A worm shaft runs in this sleeve. Turning the sleeve sets the gear's play or frees the gear. Lengths count from the worm's middle.

- Housing: 20 mm bore out to 54 mm, then a 31 mm spot face. Its axis lies 2 mm from the shaft's.
- Shaft: 9.96 mm journal. A 14 mm collar thrusts at 17 mm, a 16 mm washer at 64 mm, each with up to 415 N.
- Two M5 set screws press on the sleeve from the side, at 37 and 47 mm.
- Oil drips in at 37 mm.
- A 3 mm pin stands 4 mm out of the spot face, 13.5 mm from the bore's axis and straight below it. In the working position the shaft's axis lies above the bore's, 30 degrees from upright towards the worm wheel; back is clockwise, seen from the dial. It must stop the sleeve 80 degrees back from the working position and allow 15 degrees forward.
- Turned with a 4.9 mm bar.
- A dial of 26 mm, starting at 64.5 mm, is read against it.
- 1,500 a year.

Since the two axes lie 2 mm apart, the 10 mm bore is simply off centre by 2 mm. The thinnest wall round it is then 2.5 mm at the necks. The bar's hole leaves less: 1.9 mm from its point to the bore, and 1.5 mm from its side to the collar's outer face.

Ductile iron makes a good plain bearing for an oiled steel shaft, and is tough enough for the set screws and the bar. The sleeve is turned, then bored off centre and reamed.

The body is 19.96 mm across. Two necks of 19 mm lie under the set screws, so the marks they leave cannot jam the sleeve in its housing. The inner neck also collects the oil, and a 2 mm hole leads it to the shaft.

Outside is a 30 mm collar, 10 mm thick, which seats on the spot face. A curved notch in its rim, 3.5 mm deep, leaves room for the pin and gives the 80 degrees back and about 17 forward. A blind 5 mm hole takes the bar, and one engraved line is the dial's index.

The part in OpenSCAD (millimetres):

```openscad
// Sleeve. Turning it sets the backlash or frees the table; z counts from the middle of the worm.

$fn = 96;

eps = 0.01;
PLAY = 0.04;
EDGE = 0.5; // broken edges
TICK_ANGLE = 60; // engraved lines
SEAT_AT = 54;
OIL_D = 2;
SHAFT_D = 10;
SLEEVE_AT = 17;
SLEEVE_END = 64;
SLEEVE_D = 20;
SLEEVE_COLLAR = 30;
ECCENTRIC = 2; // the throw leans towards the wheel; swung back, it lifts the worm out of mesh
SLEEVE_TURN = 30;
SLEEVE_SWING = 80;
STOP_D = 3;
STOP_R = 13.5;
NOTCH_W = 4; // the pin's way in the collar, with room to take up wear
NOTCH = [-SLEEVE_TURN - 15, SLEEVE_SWING - SLEEVE_TURN - 2];
SLEEVE_BAR_AT = 60; // hole for a tommy bar
SLEEVE_BAR_ANGLE = 130;
SLEEVE_BAR_DEPTH = 5.5;
SLEEVE_SCREWS = [37, 47];
NECK_D = 19; // the inner neck also leads oil to the shaft
NECK_W = 5.5;
INDEX_SCALE = [5, 0.25, 180]; // on the sleeve's collar: length, depth, angle
BAR_D = 5;

// Puts a tool on a cylinder about z, with its own z pointing outwards.
module radial(r, angle, z) {
    rotate([0, 0, angle]) translate([r, 0, z]) rotate([0, 90, 0]) children();
}

// A drilled hole with its point, down from z = 0.
module blind_hole(d, depth) {
    rotate_extrude()
        polygon([[0, 2], [0, -depth - 0.3 * d], [d / 2, -depth], [d / 2, 2]]);
}

// A slot along an arc about the origin, with round ends.
module slot_arc(r, angles, w, steps = 48) {
    function arc(radius, from, to) =
        [for (i = [0 : steps]) let (a = from + (to - from) * i / steps) radius * [cos(a), sin(a)]];

    polygon(concat(
        arc(r + w / 2, angles[0], angles[1]),
        arc(r - w / 2, angles[1], angles[0])
    ));
    for (a = angles)
        rotate(a) translate([r, 0]) circle(d = w);
}

// Engraves a V-shaped line on a rim of that diameter, down from its end at z.
module tick(d, scale, z) {
    length = scale[0];
    depth = scale[1];
    half = 2 * depth * tan(TICK_ANGLE / 2);
    rotate([0, 0, scale[2]])
        translate([d / 2, 0, z - length])
            linear_extrude(length + eps)
                polygon([[-depth, 0], [depth, -half], [depth, half]]);
}

// The turned outside, with its chamfer and necks.
module body() {
    r = (SLEEVE_D - PLAY) / 2;
    rotate_extrude()
        polygon([
            [0, SLEEVE_AT],
            [r - EDGE, SLEEVE_AT],
            [r, SLEEVE_AT + EDGE],
            for (at = SLEEVE_SCREWS)
                for (p = [[r, -1], [NECK_D / 2, -1], [NECK_D / 2, 1], [r, 1]])
                    [p[0], at + p[1] * NECK_W / 2],
            [r, SEAT_AT],
            [SLEEVE_COLLAR / 2, SEAT_AT],
            [SLEEVE_COLLAR / 2, SLEEVE_END],
            [0, SLEEVE_END]
        ]);
}

difference() {
    body();

    // shaft
    translate([-ECCENTRIC, 0, SLEEVE_AT - eps])
        cylinder(d = SHAFT_D, h = SLEEVE_END - SLEEVE_AT + 2 * eps);

    // notch for the stop pin
    translate([0, 0, SEAT_AT - eps])
        linear_extrude(SLEEVE_END - SEAT_AT + 2 * eps)
            for (r = [STOP_R, STOP_R + STOP_D / 2])
                slot_arc(r, NOTCH, NOTCH_W);

    // oil hole
    radial(0, 180, SLEEVE_SCREWS[0])
        cylinder(d = OIL_D, h = SLEEVE_D);

    // tommy bar
    radial(SLEEVE_COLLAR / 2, SLEEVE_BAR_ANGLE, SLEEVE_BAR_AT)
        blind_hole(BAR_D, SLEEVE_BAR_DEPTH);

    tick(SLEEVE_COLLAR, INDEX_SCALE, SLEEVE_END);
}
```
